Each pole of a 600 A, 60 Hz breaker has a contact arm that swings 16° on a 6 mm hinge pin. This bracket holds the pin on the pole's moulded base. Take the pin's axis as datum.

The base's seat lies 31 behind the axis, in a pocket 45.4 wide and 26.2 high, with M5 threads 10 to either side of the middle. The arm is 38.4 wide over its cheeks and turns inside the bracket. It reaches 11 behind the axis. The pin's retaining clips suit 45 over the bracket.

The arm is a channel of magnetic steel, open toward the base, and the pole's full current runs up between its cheeks. Nothing here may heat from that.

In a fault the linkage carries about 5 kN for three arms, so allow a forward pull of 1.7 kN on the pin. We make 1,200 a year for indoor switchgear.

Arm and bracket together surround the pole's current. If both were magnetic steel they would form a closed ring and heat up at 60 Hz. The bracket is therefore stainless 304, which breaks that ring.

It is a channel, laser cut from 3 mm sheet and bent, 45 wide and 26 high. That fills the base's pocket with 0.2 to spare at each side and 0.1 above and below, so the pocket locates it and the screws only clamp. Inside it measures 39, which leaves the arm 0.3 at each cheek.

The web lies on the seat, with two 5.5 holes for the M5 screws. Its front face is 28 behind the axis, at least 16 clear of the arm's rear edge as it swings. The ears run 9 past the axis and have rounded corners.

Both pin holes are reamed in line after bending, because bending shifts them. Under 1.7 kN they see 1,700 / (2 x 6 x 3) = 47 N/mm² of bearing pressure, which is light.

The part in build123d (millimetres):

```python
"""Hinge bracket. Stainless, so that it closes no magnetic ring with the arm round the contacts."""

import math
from build123d import *

def polar(radius, degrees, origin=(0, 0)):
    return (origin[0] + radius * math.cos(math.radians(degrees)), origin[1] + radius * math.sin(math.radians(degrees)))


def bearing(origin, point):
    return math.degrees(math.atan2(point[1] - origin[1], point[0] - origin[0]))


SHEET = 3
BASE_FLOOR = 12
ARM_PIVOT = (-43, 152)
HINGE_W = 45
HINGE_H = 26
HINGE_SCREW_Y = (-10, 10)
CUT = Mode.SUBTRACT


def outline(*points):
    """A polygon; a third number rounds that corner."""
    with BuildSketch() as sketch:
        corners = [p[:2] for p in points]
        clockwise = sum(a[0] * b[1] - a[1] * b[0] for a, b in zip(corners, corners[1:] + corners[:1])) < 0
        Polygon(*(corners[::-1] if clockwise else corners), align=None)
        for u, v, radius in (p for p in points if len(p) == 3):
            fillet(sketch.vertices().sort_by_distance((u, v, 0))[0], radius)
    return sketch.sketch


def discs(diameter, *centres):
    with BuildSketch() as sketch:
        with Locations(*(centres or [(0, 0)])):
            Circle(diameter / 2)
    return sketch.sketch


def folded(thickness, *line, radius=None):
    """The section of bent sheet about its middle line; the inner radius is one thickness unless given."""
    ways = [bearing(a, b) for a, b in zip(line, line[1:])]
    faces = {1: [], -1: []}
    for point, before, after in zip(line, ways[:1] + ways, ways + ways[-1:]):
        turn = (after - before + 180) % 360 - 180
        for hand, face in faces.items():
            corner = polar(thickness / 2 / math.cos(math.radians(turn / 2)), before + turn / 2 + 90 * hand, point)
            face.append((*corner, (radius or thickness) + thickness * (turn * hand < 0)) if turn else corner)
    return outline(*faces[1], *faces[-1][::-1])


PLANES = {"x": Plane.YZ, "y": Plane.XZ, "z": Plane.XY}
X, Y, Z = Vector(1, 0, 0), Vector(0, 1, 0), Vector(0, 0, 1)
WAYS = {"x": X, "y": Y, "z": Z}


def pad(sketch, axis, start, end, mode=Mode.ADD, draft=0):
    """Extrudes a sketch along an axis; it lies in (y, z), (x, z) or (x, y). Draft narrows it toward the end."""
    plane = Plane(WAYS[axis] * start, PLANES[axis].x_dir, PLANES[axis].z_dir)
    faces = (plane * sketch).faces()
    way = WAYS[axis] * math.copysign(1, end - start)
    extrude([f if f.normal_at().dot(way) > 0 else -f for f in faces], abs(end - start), dir=way, taper=draft, mode=mode)


def holes(diameter, centres, axis, start=-600, end=600, draft=0):
    pad(discs(diameter, *centres), axis, start, end, CUT, draft)


back, ear, half = -BASE_FLOOR - SHEET / 2 - ARM_PIVOT[0], (HINGE_W - SHEET) / 2, HINGE_H / 2
with BuildPart() as part:
    pad(folded(SHEET, (-9, -ear), (back, -ear), (back, ear), (-9, ear)), "z", -half, half)
    pad(outline((40, -half), (-9, -half, 9), (-9, half, 9), (40, half)), "y", -HINGE_W, HINGE_W, Mode.INTERSECT)
    holes(6, [(0, 0)], "y")
    holes(5.5, [(y, 0) for y in HINGE_SCREW_Y], "x")

result = part.part
```
